This link joins a robot's elbow to its wrist, 570 mm between parallel axes. Sideways positions are from the robot's mid-plane, plus toward the upper arm.

- Elbow reducer: 133 mm body, 113 mm pilot, 16 M5 on 123 mm, seat at +2. Motor: 95 mm pilot, four M8 on 115 mm, flange at -66. Both must be in line.
- Wrist: two 20 x 42 x 15 taper bearings with 7 mm seals, between ears at -32 and +28.
- Four leads enter by a conduit near the elbow and leave under a 98 x 50 mm plate near the wrist.
- Elbow stops: 30 x 20 mm buffers meet flats 49 mm off the upper arm's centre line, 78 mm from the axis and from +39 to +78 sideways, at inner angles of 48.5° and 161.5°; 7.8 kN.
- Slope stop: a 44 mm sleeve at radius 100 mm, 57° above level, from +42 to +96 sideways, met at 27° up and 72° down; 13 kN.
- Front levelling rod: runs beside the arm at +92, pinned 139 mm from both axes; the pin near the elbow has a 48 mm head that comes in to +71. The rod carries up to 2.5 kN.

Peak drive torque is 612 N m. Each kilogram costs the shoulder 9 N m it hardly has. 300 a year, in oil mist.

Mass decides the material: A356 aluminium, sand-cast round two cores and heat-treated to T6. The hollow body keeps the four leads out of the way.

The wall is 6 mm. At 130 mm from the elbow the section is about 115 x 77 mm, and 612 N m gives only some 10 MPa there, so casting and stiffness set the wall rather than strength. The depth falls to about 48 mm at the wrist, where the drive's torque bends it little. The levelling rod, 92 mm off the middle, bends this end sideways with some 230 N m; that gives about 20 MPa, so strength doesn't set the wall here either.

Motor and reducer seats are cut from opposite sides. A 38 mm neck between them is bored with the motor's pilot, and the reducer's pilot is clocked from it, to keep the two in line.

The wrist hub is 52 mm wide, which leaves 6 and 2 mm to the ears. One straight 42 mm bore takes both bearings and both seals, with circlips as shoulders.

Two lugs do the work of four stops: one face of each carries an elbow buffer, and the other meets the slope sleeve.

CAD program (CadQuery, mm):

```python
"""Forearm. The origin lies on the elbow's axis, in the robot's mid-plane; x runs to the wrist's axis, y up, z toward the upper arm."""

import math
import cadquery as cq

FOREARM = 570
DROOP = 1.5  # the forearm below level, as drawn
ARM_Y = 40
ELBOW_RANGE = (-38, 71)
SLOPE_RANGE = (-70, 25)  # of the forearm, above level
OVERTRAVEL = 2  # degrees from a limit to its hard stop
MARK_W, MARK_DEPTH = 6, 4  # zero marks: a notch on each side of a joint; a 6 mm key enters both only at the axis's zero
STOCK, DRAFT, LEAD_IN = 3, 1.5, 0.6
PITCH = {3: 0.5, 4: 0.7, 5: 0.8, 6: 1, 8: 1.25, 10: 1.5, 12: 1.75, 16: 2}
TAP_DRILL = {3: 2.5, 4: 3.3, 5: 4.2, 6: 5, 8: 6.8, 10: 8.5, 12: 10.2, 16: 14}


class SMALL:
    """The elbow's reducer."""
    od, pilot, pcd, screw, face = 133, 113, 123, 5, 38


CASE_SCREWS = 16
SPIGOT = 10
MOTOR_SEAT = 68  # from the case's seat back to the motor's flange
SEAL_OD = 47
SEAL_W = 7
SEAL_Z = -58
SEAL_LIP = 38
GREASE_ROOM = ((16, -50), (42, -50, 6), (59, -36, 6), (59, -22, 4))  # radius, z
PORT_R, PORT_DEPTH = 59, 40  # grease ways


class MOTOR_1500:
    """The elbow's motor."""
    pilot, pcd, screw = 95, 115, 8


MOTOR_PILOT_H = 3


class T32004:
    """The wrist's taper roller bearing."""
    od, width, groove, slot, clip = 42, 15, 44.5, 1.85, 1.75


SEAL_ROOM = SEAL_W + 0.5  # from a hub's face to the back of its cone
BARREL_BACK = 35
FORE_INLET_TURN = 15
FORE = [(15, -58, 66, -42, 31), (70, -50, 72, -44, 33), (130, -43, 72, -44, 33), (247, -35, 66, -40, 32), (335, -31, 55, -36, 31), (430, -31, 41, -31, 29), (515, -30, 28, -25, 25), (566, -24, 24, -22, 22)]
FORE_FULL, FORE_WALL, ELBOW_R, TIP_R, TIP_HALF = 5, 6, 74, 28, 26
FORE_INLET, FORE_OUTLET, FORE_WINDOW, CABLE_PLATE, CABLE_PLATE_SCREWS = (114, 0), (455, 0), (78, 38), (98, 50), (86, 38)
FORE_ROOM_FROM, FORE_TOOLING = 94, ((106, 5), (470, 0))  # tooling holes behind the cable openings, the first through a lug
FORE_INLET_Z, FORE_OUTLET_Z = -47, -33


class SMALL_BUFFER:
    """The rubber buffer at each of the elbow's stops."""
    d, height, stud, stud_l = 30, 20, 8, 10


BUFFER_SLOT = 17
ELBOW_STOP_X = 78
ELBOW_STOP_Y = 54
NECK_HALF = 49
FORE_LUG_R = (77, 118)
FORE_LUG_Z = (-40, 70)
FRONT_LUG_R = 114  # the front lug ends inside the path of the front rod's pin
POST_SLEEVE = 44
SLOPE_STOP_R = 100
SLOPE_STOP_ANGLE = 57
FITTING_FLANGE = 50
FITTING_SCREWS = 40
FITTING_HOLE = 33
ELBOW_SHROUD = BARREL_BACK - ARM_Y + SMALL.face
ELBOW_SEAT = cq.Plane((0, 0, ARM_Y - SMALL.face), (0, -1, 0), (0, 0, 1))  # on the forearm


def polar(radius, angle):
    return radius * math.cos(math.radians(angle)), radius * math.sin(math.radians(angle))


def ring_of(pcd, count, start=0.0):
    return [polar(pcd / 2, start + 360 * k / count) for k in range(count)]


def corners(length, width):
    return [(i * length / 2, j * width / 2) for i, j in ((1, 1), (-1, 1), (-1, -1), (1, -1))]


def level(z, x=0, y=0, up=1):
    return cq.Plane((x, y, z), (1, 0, 0), (0, 0, up))


def raised(face, height):
    return cq.Plane(face.origin + face.zDir * height, face.xDir, face.zDir)


def behind(face, depth):
    """The face that looks the other way, so much further in."""
    return cq.Plane(face.origin - face.zDir * depth, face.xDir, face.zDir * -1)


def outline(points, plane):
    """A polygon; a third number rounds that corner."""
    turning = sum(a[0] * b[1] - b[0] * a[1] for a, b in zip(points, [*points[1:], points[0]]))
    spots = [p[:2] for p in (points if turning > 0 else points[::-1])]
    sketch = cq.Sketch().polygon([*spots, spots[0]])
    for x, y, radius in [p for p in points if len(p) > 2]:
        sketch = sketch.vertices(cq.selectors.NearestToPointSelector((x, y, 0))).fillet(radius).reset()
    return cq.Workplane(plane).placeSketch(sketch)


def rounded_rectangle(size, radius):
    return cq.Sketch().rect(*size).vertices().fillet(radius).reset()


def turned(profile, at):
    """Revolves a profile of radius and height about the z of a plane."""
    return outline(profile, cq.Plane(at.origin, at.xDir, at.yDir * -1)).revolve(360, (0, 0, 0), (0, 1, 0))


def sleeve(bore, od, z0, z1):
    """The profile of a ring."""
    r, R = bore / 2, od / 2
    return [(r, z0), (R, z0), (R, z1), (r, z1)]


def barrel(radius, z0, z1, edge=5):
    """The profile of a cast boss that is widest at the parting."""
    lean = math.tan(math.radians(DRAFT))
    return [(0, z0), (radius + lean * z0, z0, edge), (radius, 0), (radius - lean * z1, z1, edge), (0, z1)]


def boss(face, size, depth, radius=8):
    """A cast pad with its stock, which widens down into the wall."""
    height = depth + STOCK
    spread = height * math.tan(math.radians(8))
    top = rounded_rectangle(size, radius)
    root = rounded_rectangle([side + 2 * spread for side in size], radius + spread)
    return cq.Workplane(behind(face, -STOCK)).placeSketch(top, root.moved(cq.Location(cq.Vector(0, 0, height)))).loft()


def lug(points, below, above):
    """A cast lug, drafted both ways from the parting plane."""
    cast = outline(points, level(0)).extrude(above, taper=DRAFT)
    if below:
        cast = cast.union(outline(points, level(0)).extrude(below, taper=DRAFT).mirror("XY"))
    return cast


def joined(piece, part, radius):
    """Adds a cast part, with a fillet where its skin meets the piece's."""
    skins = [piece.shells().val(), part.shells().val()]

    def on_both(edge):
        middle = cq.Vertex.makeVertex(*edge.positionAt(0.5).toTuple())
        return all(skin.distance(middle) < 0.01 for skin in skins)

    return piece.union(part).edges().filter(on_both).fillet(radius)


def beside(angle, way, points):
    """Points that are given along a radial line and off it, to its left (way 1) or its right; a third number is kept."""
    (c, s) = polar(1, angle)
    return [(r * c - way * t * s, r * s + way * t * c, *more) for r, t, *more in points]


def round_pad(face, size, inner=0):
    """The metal over a milled round flat."""
    return turned(sleeve(inner, size, 0, 3 * STOCK), face)


def pad(face, size):
    """The metal over a milled flat of a length and width."""
    return cq.Workplane(face).placeSketch(rounded_rectangle(size, min(10, min(size) / 2.2))).extrude(3 * STOCK)


def bore(face, steps, grooves=()):
    """Steps: diameter, depth, and whether it is a fit. Grooves: diameter, depth and width."""
    profile, top = [(0, 0)], 0
    for d, depth, fit in steps:
        profile += ([(d / 2 + LEAD_IN, -top), (d / 2, -top - LEAD_IN)] if fit else [(d / 2, -top)]) + [(d / 2, -depth)]
        top = depth
    cut = turned([*profile, (0, -top)], face)
    for d, depth, width in grooves:
        cut = cut.union(turned(sleeve(0, d, -depth, width - depth), face))
    return cut


def slot(face, start, end, width, depth):
    """Straight, with round ends."""
    (x0, y0), (x1, y1) = start, end
    length, angle = math.hypot(x1 - x0, y1 - y0), math.degrees(math.atan2(y1 - y0, x1 - x0))
    return cq.Workplane(face).pushPoints([((x0 + x1) / 2, (y0 + y1) / 2)]).slot2D(length + width, width, angle).extrude(-depth)


def drilled(face, spots, d, depth):
    return cq.Workplane(face).pushPoints(spots).circle(d / 2).extrude(-depth)


def tapped(face, spots, d, depth):
    """Blind holes go on under the thread."""
    return drilled(face, spots, d, depth).union(drilled(face, spots, TAP_DRILL[d], depth + 2 * PITCH[d]))


def section(x, y0, y1, z0, z1, n, mid, slope):
    """The outline across X at x: y0 to y1 wide at the parting mid, z0 to z1 high. n: 2 is an ellipse, 6 nearly square (above, below)."""
    y, half, edges = (y0 + y1) / 2, (y1 - y0) / 2, []
    for high, power in zip((z1 - mid, z0 - mid), n):
        lean = min(slope * abs(high), 0.6 * half)
        turns = [k * math.pi / 400 for k in range(401)]
        rise = [abs(math.sin(t)) ** (2 / power) if 0 < k < 400 else 0 for k, t in enumerate(turns)]
        fine = [cq.Vector(x, y + (half - lean * r) * math.copysign(abs(math.cos(t)) ** (2 / power), math.cos(t)), mid + high * r) for t, r in zip(turns, rise)]
        run = [0]
        for a, b in zip(fine, fine[1:]):
            run.append(run[-1] + (b - a).Length)
        points = [fine[0]]
        for k in range(1, 12):
            s = run[-1] * k / 12
            i = sum(r <= s for r in run) - 1
            points.append(fine[i] + (fine[i + 1] - fine[i]) * ((s - run[i]) / (run[i + 1] - run[i])))
        points.append(fine[-1])
        ways = [cq.Vector(0, -lean, way * high).normalized() * (run[-1] / 12) for way in (1, -1)]
        edges.append(cq.Edge.makeSpline(points, tangents=ways, parameters=list(range(13)), scale=False))
    return cq.Wire.assembleEdges(edges)


def row_at(rows, x):
    """The section at x, on curves that pass through the rows and never overshoot them."""
    flat = [(*r[1:5], *r[5], r[6]) for r in rows]
    steps = [b[0] - a[0] for a, b in zip(rows, rows[1:])]
    rates = [[(v - u) / h for u, v in zip(a, b)] for a, b, h in zip(flat, flat[1:], steps)]
    slopes = [rates[0], *([2 * p * q / (p + q) if p * q > 0 else 0 for p, q in zip(a, b)] for a, b in zip(rates, rates[1:])), rates[-1]]
    k = min(sum(r[0] <= x for r in rows) - 1, len(steps) - 1)
    t, h = (x - rows[k][0]) / steps[k], steps[k]
    r = [(1 + 2 * t) * (1 - t) ** 2 * a + t * (1 - t) ** 2 * h * p + t * t * (3 - 2 * t) * b + t * t * (t - 1) * h * q for a, b, p, q in zip(flat[k], flat[k + 1], slopes[k], slopes[k + 1])]
    return x, *r[:4], (r[4], r[5]), r[6]


def body(rows, wall=0.0, span=None, count=12):
    """A smooth, drafted solid along X through rows; with a wall, the room inside it over a span."""
    x0, x1 = span or (rows[0][0], rows[-1][0])
    cuts = [row_at(rows, x0 + (x1 - x0) * k / (count - 1)) for k in range(count)]
    wires = [section(x, y0 + wall, y1 - wall, z0 + wall, z1 - wall, n, mid, math.tan(math.radians(DRAFT))) for x, y0, y1, z0, z1, n, mid in cuts]
    return cq.Workplane(obj=cq.Solid.makeLoft(wires))


PORT_SPOTS = [(0, PORT_R), (0, -PORT_R)]


def grease_room(size, shroud, beyond=2 * STOCK):
    """The cored room between motor and reducer, and inside the shroud round the reducer, as a profile from the motor's side."""
    neck, pilot = GREASE_ROOM[0][0], size.pilot / 2 - STOCK
    mouth = [(pilot, STOCK), (size.od / 2 - 1, STOCK), (size.od / 2 - 1, shroud + beyond)]
    return [(0, -MOTOR_SEAT - beyond), (neck, -MOTOR_SEAT - beyond), *GREASE_ROOM, (pilot, -16), *mouth, (0, shroud + beyond)]


def reducer_seat(size, seat):
    """The reducer's pilot, the seal's seat and the case screws."""
    return [bore(seat, [(size.pilot, SPIGOT + 2, True)]),
            bore(raised(seat, GREASE_ROOM[0][1]), [(SEAL_OD, GREASE_ROOM[0][1] - SEAL_Z, True), (SEAL_LIP, MOTOR_SEAT + GREASE_ROOM[0][1], False)]),
            tapped(seat, ring_of(size.pcd, CASE_SCREWS, 180 / CASE_SCREWS), size.screw, 14)]


def motor_seat(motor, seat):
    """The motor's pilot and screws, the grease ways and their plugs."""
    face = behind(seat, MOTOR_SEAT)
    return [bore(face, [(motor.pilot, MOTOR_PILOT_H + 1, True)]),
            tapped(face, ring_of(motor.pcd, 4, 45), motor.screw, 17),
            drilled(face, PORT_SPOTS, 9, PORT_DEPTH),
            drilled(face, PORT_SPOTS, 10, 12)]


def cup_depth(bearing):
    """From a hub's face to the back of the cup."""
    return SEAL_ROOM + bearing.width


def taper_seat(bearing, face, width):
    """One bore for both cups and both seals; each cup bears on a circlip."""
    near = cup_depth(bearing) + bearing.clip
    return bore(face, [(bearing.od, width + 1, True)], [(bearing.groove, depth, bearing.slot) for depth in (near, width - near + bearing.slot)])


def far_mouth(bearing, face):
    return bore(face, [(bearing.od, 2 * LEAD_IN, True)])


def zero_mark(face, angle, inner, outer):
    return slot(face, polar(inner, angle), polar(outer, angle), MARK_W, MARK_DEPTH)


def buffer_seat(buffer, top, angle, way, radius, off, depth):
    """A flat for a buffer, milled down from a face, and the tapped hole for its stud. The buffer's middle lies so deep, and its face so far off a radial line."""
    seat, reach, cutter = off + buffer.height, buffer.d / 2, BUFFER_SLOT
    middle, ahead = (top.toWorldCoords((*p, -depth)) for p in beside(angle, way, [(radius, seat), (radius, off)]))
    flat = slot(top, *beside(angle, way, [(radius - reach, seat - cutter / 2), (radius + reach + 5, seat - cutter / 2)]), cutter, depth + reach + 2)
    return [flat, tapped(cq.Plane(middle, top.zDir, ahead - middle), [(0, 0)], buffer.stud, buffer.stud_l + 2)]


FITTING_SPOTS = corners(FITTING_SCREWS, FITTING_SCREWS)
FORE_ROWS = [(*row, (FORE_FULL, FORE_FULL), 0) for row in FORE]
ELBOW_MOUTH, TIP_FACE = level(BARREL_BACK), level(-TIP_HALF, FOREARM, up=-1)
FORE_IN, FORE_OUT = level(FORE_INLET_Z, *FORE_INLET, -1).rotated((0, 0, FORE_INLET_TURN)), level(FORE_OUTLET_Z, *FORE_OUTLET, -1)
# holes that hold the casting down on the mill; they are tapped last, and shut with taper plugs
FORE_JIG = [drilled(level(z + 1, *spot), [(0, 0)], 10, 2 * FORE_WALL) for spot, z in zip(FORE_TOOLING, (FORE_LUG_Z[1], round(row_at(FORE_ROWS, FORE_TOOLING[1][0])[4])))]
THROUGH_LUG = drilled(level(FORE_LUG_Z[1] + 1, *FORE_TOOLING[0]), [(0, 0)], 9, FORE_LUG_Z[1] - 20)
FORE_BACK = [round_pad(ELBOW_MOUTH, 2 * ELBOW_R + 2, SMALL.od - 12),  # barrel's mouth
             round_pad(level(TIP_HALF, FOREARM), 2 * TIP_R + 2),  # tip
             bore(ELBOW_MOUTH, [(SMALL.od + 3, ELBOW_SHROUD, False)]),  # J3 reducer seat
             *reducer_seat(SMALL, ELBOW_SEAT),
             far_mouth(T32004, level(TIP_HALF, FOREARM)),  # wrist bearings
             zero_mark(ELBOW_MOUTH, 90, SMALL.od / 2, ELBOW_R + 4)]  # with the arms square to each other
POST_HALF = math.degrees(math.asin(POST_SLEEVE / 2 / SLOPE_STOP_R))
FORE_LUGS = [(DROOP - 90 - elbow + way * OVERTRAVEL, way, SLOPE_STOP_ANGLE - slope - way * (OVERTRAVEL + POST_HALF)) for elbow, slope, way in zip(ELBOW_RANGE, SLOPE_RANGE[::-1], (1, -1))]
ELBOW_STOPS = [buffer_seat(SMALL_BUFFER, level(FORE_LUG_Z[1] + 1), upper_arm, way, ELBOW_STOP_X, NECK_HALF, FORE_LUG_Z[1] + 1 - ELBOW_STOP_Y) for upper_arm, way, _ in FORE_LUGS]
ELBOW_DATUM = bore(behind(ELBOW_SEAT, MOTOR_SEAT - MOTOR_PILOT_H - 1), [(SEAL_LIP, MOTOR_SEAT + GREASE_ROOM[0][1] - MOTOR_PILOT_H, True)])
FORE_FRONT = [round_pad(behind(ELBOW_SEAT, MOTOR_SEAT), 2 * ELBOW_R + 2),  # J3 motor seat
              round_pad(TIP_FACE, 2 * TIP_R + 2),  # tip
              pad(FORE_IN, (FITTING_FLANGE + 10, FITTING_FLANGE + 10)),  # inlet pad
              pad(FORE_OUT, (CABLE_PLATE[0] + 10, CABLE_PLATE[1] + 10)),  # outlet pad
              *motor_seat(MOTOR_1500, ELBOW_SEAT),
              taper_seat(T32004, TIP_FACE, 2 * TIP_HALF),  # wrist bearings
              tapped(FORE_IN, FITTING_SPOTS, 4, 14),  # fitting screws
              drilled(FORE_OUT, corners(*CABLE_PLATE_SCREWS), 4, 20)]  # cable plate screws


def forearm_skin():
    arm = joined(body(FORE_ROWS), turned(barrel(ELBOW_R, ARM_Y - SMALL.face - MOTOR_SEAT - STOCK, BARREL_BACK + STOCK), level(0)), 8)
    seat, edge, (inner, outer) = NECK_HALF + SMALL_BUFFER.height - 4, ELBOW_STOP_X + SMALL_BUFFER.d / 2 + 3, FORE_LUG_R
    for upper_arm, way, face in FORE_LUGS:
        tip = beside(upper_arm, way, [(ELBOW_STOP_X - 9, seat, 3), (edge, seat, 4), (edge, seat + 16, 6)]) + beside(face, way, [(outer if way < 0 else FRONT_LUG_R, 1.4, 5)])
        root = beside(face, way, [(ELBOW_R - 12, 1.4)]) + beside(upper_arm, way, [(ELBOW_R - 20, 28)])
        if way < 0:  # the rear lug has a root on the barrel; the front one stands on the arm
            arm = arm.union(lug(tip + root, -FORE_LUG_Z[0], BARREL_BACK - 2))
        arm = arm.union(lug(tip + beside(face, way, [(inner, 1.4, 4)]) + beside(upper_arm, way, [(ELBOW_STOP_X - 22, seat - 8, 4)]), 0, FORE_LUG_Z[1]))
    arm = joined(arm, turned(barrel(TIP_R, -TIP_HALF - 2, TIP_HALF + 2, edge=2), level(0, FOREARM)), 3)
    arm = joined(arm, boss(FORE_IN, (FITTING_FLANGE + 2, FITTING_FLANGE + 2), 10), 3)
    return arm.union(boss(FORE_OUT, (CABLE_PLATE[0] + 2, CABLE_PLATE[1] + 2), 16))


def forearm_room():
    window = cq.Workplane(FORE_OUT).placeSketch(rounded_rectangle(FORE_WINDOW, 8)).extrude(22, both=True)
    inlet = turned(sleeve(0, FITTING_HOLE, -22, 22), FORE_IN)
    return body(FORE_ROWS, FORE_WALL, (FORE_ROOM_FROM, FOREARM - TIP_R - 10)).union(window).union(inlet)


arm = forearm_skin().cut(forearm_room()).cut(turned(grease_room(SMALL, ELBOW_SHROUD), ELBOW_SEAT))
for feature in (*FORE_JIG, THROUGH_LUG, *FORE_BACK, *FORE_FRONT, ELBOW_DATUM, *ELBOW_STOPS[0], *ELBOW_STOPS[1]):
    arm = arm.cut(feature)

result = arm
```
